A lever in a robot joint has two cheeks. One is driven by a servo; the other, the idle one, needs a pivot, and that is your part. Both neighbours are ABS.

Measure along the joint's axis from the back of the servo holder, outwards positive. The holder has a blind seat, 6.05 mm in diameter and 4.5 deep. The idle cheek begins at 4.1 mm and ends at 6.7. Its bore is 7.2 mm, opened to 9.4 mm from 5.9 outwards. The cheek is already in place when the pin goes in from outside.

The lever swings 90° each way, thousands of times, and the pin must not work loose. In a stumble the cheek presses sideways with 36 N, at about 5 mm from the holder. The cheek must be kept from coming off, but never clamped. Rooms are dry. With 14 joints to a robot we use 28,000 a year.

A screw could be turned out by the rubbing cheek, so I cement the pin. ABS bonds to the ABS holder with solvent, and at 28,000 a year a moulding costs little.

The stem is 6 mm thick and 4.1 long, with a tapered tip that leads it into the seat. Above it the journal steps up to 7 mm, which gives the cheek 0.1 mm of play a side. The step stands on the holder's back and fixes the height: the head's underside comes to 6.0 mm, 0.1 mm clear of the cheek's counterbore, however hard the pin is pushed in. The head is 9 mm across and 0.9 high, mostly sunk in the cheek.

A 3 mm bore from the hidden end keeps the walls even, so the journal doesn't sink as it cools. The stem bends most at the holder's face: 36 N x 5 mm over a section modulus of 20 mm³ gives 9 MPa, well within what ABS bears. The mould parts under the head, so no seam crosses the journal.

The model, in build123d:

```python
"""Pivot pin. Idle pivot with a plain head: its shoulder stands on the holder's back and sets the cheek's end play.

z = 0 is midway between the lever's outer faces; the holder's back is at z = -18.3, and outwards is toward -z."""

import math
from build123d import *

DRAFT = 0.6
SPLINE_LONG = 4
LEVER_SPAN = 50
LEVER_THICK = 2.6
CHEEK_IN, CHEEK_OUT = LEVER_SPAN / 2 - LEVER_THICK, LEVER_SPAN / 2
PIVOT_HEAD_D, PIVOT_HEAD_HIGH, PIVOT_HEAD_SUNK = 9, 0.9, 0.8
PIVOT_D = 7
PIVOT_END_PLAY = 0.1
PIVOT_SEAT_D, PIVOT_SEAT_LONG, PIVOT_BORE_D = 6, 4.1, 3
HOLDER_BACK = SPLINE_LONG + 0.1 - CHEEK_IN


def lean(height, angle=DRAFT):
    """How far a drafted wall leans over that height."""
    return height * math.tan(math.radians(angle))


PIVOT_NECK_Z = PIVOT_HEAD_SUNK - PIVOT_END_PLAY - CHEEK_OUT


def pivot_bore():
    """The pin is cored from its hidden end."""
    with BuildPart() as bore:
        with BuildSketch(Plane.XY.offset(HOLDER_BACK + PIVOT_SEAT_LONG)):
            Circle(PIVOT_BORE_D / 2)
        extrude(amount=PIVOT_NECK_Z + PIVOT_HEAD_HIGH - HOLDER_BACK - PIVOT_SEAT_LONG, taper=DRAFT)
    return bore.part


head, journal, stem, top = PIVOT_HEAD_D / 2, PIVOT_D / 2, PIVOT_SEAT_D / 2, HOLDER_BACK + PIVOT_SEAT_LONG
with BuildPart() as pin:
    with BuildSketch(Plane.XZ) as half:
        face = PIVOT_NECK_Z - PIVOT_HEAD_HIGH
        Polygon((0, face), (head, face), (head, PIVOT_NECK_Z), (journal, PIVOT_NECK_Z), (journal, -CHEEK_IN), (journal - lean(HOLDER_BACK + CHEEK_IN), HOLDER_BACK),
                (stem, HOLDER_BACK), (stem, top - 1.2), (stem - 0.2, top), (0, top), align=None)
        fillet(half.vertices().group_by(Axis.X)[-1].sort_by(Axis.Y)[0], 0.4)
    revolve(axis=Axis.Z)
    add(pivot_bore(), mode=Mode.SUBTRACT)

result = pin.part
```
